- Carries a drone's rear motor, hanging below the end of its arm, and an antenna pod on top.
- Datum: motor axis at the height of the arm tube's axis; the tube comes from -x.
- Tube 18 mm outside, ending at x = -27. A separate upper clamp half, 11 x 34 mm, sits at x = -38.5 with M2.5 screws at y = ±13.5.
- Motor: base 44 mm, bell 46.4 mm, four M3 threads on a 25 mm circle at 45 degrees. Its leads leave 14 to 22 mm from the axis, on the tube's side.
- Pod: 49 mm round, M2.5 screws at (0, ±18.6).
- Inside: speed controller, 28 x 11.5 x 5 mm, which needs cooling.
- Loads: 22 N thrust upward, 0.55 N m peak torque.
- Outdoors. 600 a year.

One milled piece of 6061-T6 serves as motor mount, controller box and lower clamp jaw, and the metal carries the controller's heat outside. Printed nylon would be lighter, but would hold that heat in.

The cup is 49 mm across, flush with the pod, with 2.7 mm walls. Its floor is 2.5 mm thick and takes the motor below and the controller above. A 5 x 10 mm slot lets the motor leads up, and a 13 mm bore leads on into the tube. Two bosses inside are tapped M2.5 for the pod.

The tube lies 17 mm deep in an 18.1 mm bore. From motor to clamp is 38.5 mm, so the thrust loads the clamp with 22 x 38.5 = 0.85 N m. The motor's peak torque of 0.55 N m acts at right angles to that, so the clamp holds 1.01 N m in all. The jaw is split 0.3 mm below the tube's axis, so the screws close on the tube before the halves meet.

CAD program (build123d, mm):

```python
"""Rear housing."""

import functools
import math
from build123d import *

M3_CLEAR = 3.2
CUTTER_R = 2.1
CABLE_WAY = 13
TUBE_BORE = 18.1
LEAD_IN = 0.4
HOUSING_H = 10.5
HOUSING_FLOOR = 2.5
CAVITY_R = 21.8
LOBE_R, LOBE_AT, LOBE_ANGLES, LOBE_THREAD = 3, 18.6, (90, -90), (6, 7.5)  # two bosses for the pod
CHANNEL_W = 14
REAR_CUP_R, REAR_SEAT, REAR_NECK_W, REAR_TUBE_END = 24.5, -8, 28, -27
REAR_CAP_X = -38.5
REAR_CAP_L = 11
REAR_CAP_W = 34
REAR_CAP_SCREW = 13.5
EAR_Z = -5.5
JAW_W = 20
RAMP = [(-26, 21.1), (-38, 15.7)]
RAMP_Z = 3
CLAMP_GAP, DIMPLES, DIMPLE_D, DIMPLE_H = 0.6, [(-27, 11), (-27, -11)], 2.5, 2
LEAD_SLOT = (5, 10)
LEAD_SLOT_X = -16.8
MOTOR_PCD = 25
MOTOR_OPENING = 9
PITCH = {2.5: 0.45, 3: 0.5}
BASE = (Align.CENTER, Align.CENTER, Align.MIN)
HANG = (Align.CENTER, Align.CENTER, Align.MAX)


def turned(point, degrees, about=(0, 0)):
    c, s = math.cos(math.radians(degrees)), math.sin(math.radians(degrees))
    return (about[0] + point[0] * c - point[1] * s, about[1] + point[0] * s + point[1] * c)


def outline(corners):
    """A polygon of (x, y) or (x, y, radius)."""
    area = sum(a[0] * b[1] - a[1] * b[0] for a, b in zip(corners, corners[1:] + corners[:1]))
    face = Face(Wire.make_polygon([c[:2] for c in (corners if area > 0 else corners[::-1])]))
    for x, y, radius in (c for c in corners if len(c) > 2):
        face = face.fillet_2d(radius, [face.vertices().sort_by_distance((x, y, 0))[0]])
    return face


def about_x(half):
    return half + [(c[0], -c[1], *c[2:]) for c in reversed(half)]


def corners_of(sketch, inner=True):
    """The re-entrant (or the salient) corners of a sketch: those that a cutter leaves round."""
    face, found = sketch.faces()[0], []
    ends = [(edge @ end, (edge % end) * (1 - 2 * end)) for edge in face.edges() for end in (0, 1)]
    for vertex in sketch.vertices():
        bisector = sum((way for at, way in ends if (at - Vector(vertex)).length < 1e-4), Vector())
        if bisector.length > 0.1 and face.is_inside(Vector(vertex) + bisector.normalized() * 0.05) != inner:
            found.append(vertex)
    return found


def drilled(d, depth, point=140):
    """A blind hole below z = 0 that ends in the drill's point."""
    return Solid.revolve(Face(Wire.make_polygon([(0, 0, 0), (d / 2, 0, 0), (d / 2, 0, -depth), (0, 0, -depth - d / 2 * math.tan(math.radians(90 - point / 2)))])), 360, Axis.Z)


def tapped(d, thread, depth, point=140):
    return drilled(d - PITCH[d], depth, point) + Solid.make_cylinder(d / 2, thread, Plane.XY.offset(-thread))


def socket_bore(d, depth):
    """A flat-bottomed seat for a tube below z = 0, with its lead-in."""
    return Solid.revolve(Face(Wire.make_polygon([(0, 0, 0), (d / 2 + LEAD_IN, 0, 0), (d / 2, 0, -LEAD_IN), (d / 2, 0, -depth), (0, 0, -depth)])), 360, Axis.Z)


def vee(end, start, height):
    """What a 90 degree cutter takes whose point runs at z = 0 from start, and stops at end."""
    with BuildPart() as cut:
        Cone(0, height, height, align=BASE)
        with BuildSketch(Plane.YZ):
            add(outline([(0, 0), (height, height), (-height, height)]))
        extrude(amount=-math.dist(start, end))
    return Location(end, math.degrees(math.atan2(end[1] - start[1], end[0] - start[0]))) * cut.part


def facing(origin, way):
    return Plane(origin, z_dir=way).location


MOTOR_SCREWS = [turned((MOTOR_PCD / 2, 0), a) for a in (45, 135, 225, 315)]
LOBES = [turned((LOBE_AT, 0), a) for a in LOBE_ANGLES]


@functools.cache
def cavity(channel=0):
    """The room for the speed controller, with its screw bosses."""
    with BuildSketch() as room:
        Circle(CAVITY_R)
        with Locations(*[Rot(Z=a) * Pos(X=LOBE_AT + LOBE_R) for a in LOBE_ANGLES]):
            SlotOverall(4 * LOBE_R, 2 * LOBE_R, mode=Mode.SUBTRACT)
        if channel:
            RectangleRounded(-channel, CHANNEL_W, CUTTER_R, align=(Align.MAX, Align.CENTER))
        fillet(corners_of(room.sketch_local, inner=False), CUTTER_R)
    return room.sketch


mouth, shoulder = REAR_CAP_X - REAR_CAP_L / 2, REAR_CAP_X + REAR_CAP_L / 2 + 0.3
with BuildPart() as housing:
    with BuildSketch() as plan:
        Circle(REAR_CUP_R)
        add(outline(about_x([(mouth, REAR_CAP_W / 2, 1), (shoulder, REAR_CAP_W / 2, 3), (shoulder + 5, REAR_NECK_W / 2, 5), (-10, REAR_NECK_W / 2)])))
        fillet(corners_of(plan.sketch_local), 4.5)
    extrude(amount=HOUSING_H, both=True)
    with Locations((0, 0, REAR_SEAT)):
        Cylinder(REAR_CUP_R + 1, HOUSING_H, align=HANG, mode=Mode.SUBTRACT)
    with Locations((shoulder, 0, -CLAMP_GAP / 2)):  # the clamp's upper half is a piece of its own
        Box(30, 60, 30, align=(Align.MAX, Align.CENTER, Align.MIN), mode=Mode.SUBTRACT)
    for way in (1, -1):
        add(Pos(Z=RAMP_Z) * vee(*[(x, way * y) for x, y in RAMP], HOUSING_H - RAMP_Z + 1), mode=Mode.SUBTRACT)
    with BuildSketch(Plane.XY.offset(EAR_Z)):
        with Locations((shoulder - 15, JAW_W / 2 + 10), (shoulder - 15, -JAW_W / 2 - 10)):
            RectangleRounded(30, 20, 3.5)
    extrude(amount=-HOUSING_H, mode=Mode.SUBTRACT)
    with BuildSketch(Plane.XY.offset(REAR_SEAT + HOUSING_FLOOR)):
        add(cavity())
    extrude(amount=2 * HOUSING_H, mode=Mode.SUBTRACT)
    with BuildSketch(Plane.XY.offset(REAR_SEAT)):
        Circle(MOTOR_OPENING / 2)
        with Locations(*MOTOR_SCREWS):
            Circle(M3_CLEAR / 2)
        with Locations((LEAD_SLOT_X, 0)):
            RectangleRounded(*LEAD_SLOT, 2.2)
    extrude(amount=HOUSING_FLOOR, mode=Mode.SUBTRACT)
    add(facing((mouth, 0, 0), (-1, 0, 0)) * socket_bore(TUBE_BORE, REAR_TUBE_END - mouth), mode=Mode.SUBTRACT)
    add(facing((REAR_TUBE_END, 0, 0), (-1, 0, 0)) * drilled(CABLE_WAY, -REAR_TUBE_END - CAVITY_R + 1), mode=Mode.SUBTRACT)
    with Locations(*[(REAR_CAP_X, way * REAR_CAP_SCREW, 0) for way in (1, -1)]):
        Hole(2.5 / 2, -EAR_Z)
    for x, y in LOBES:
        add(Pos(x, y, HOUSING_H) * tapped(2.5, *LOBE_THREAD), mode=Mode.SUBTRACT)
    for x, y in DIMPLES:
        add(Pos(x, y, HOUSING_H) * drilled(DIMPLE_D, DIMPLE_H), mode=Mode.SUBTRACT)

result = housing.part
```
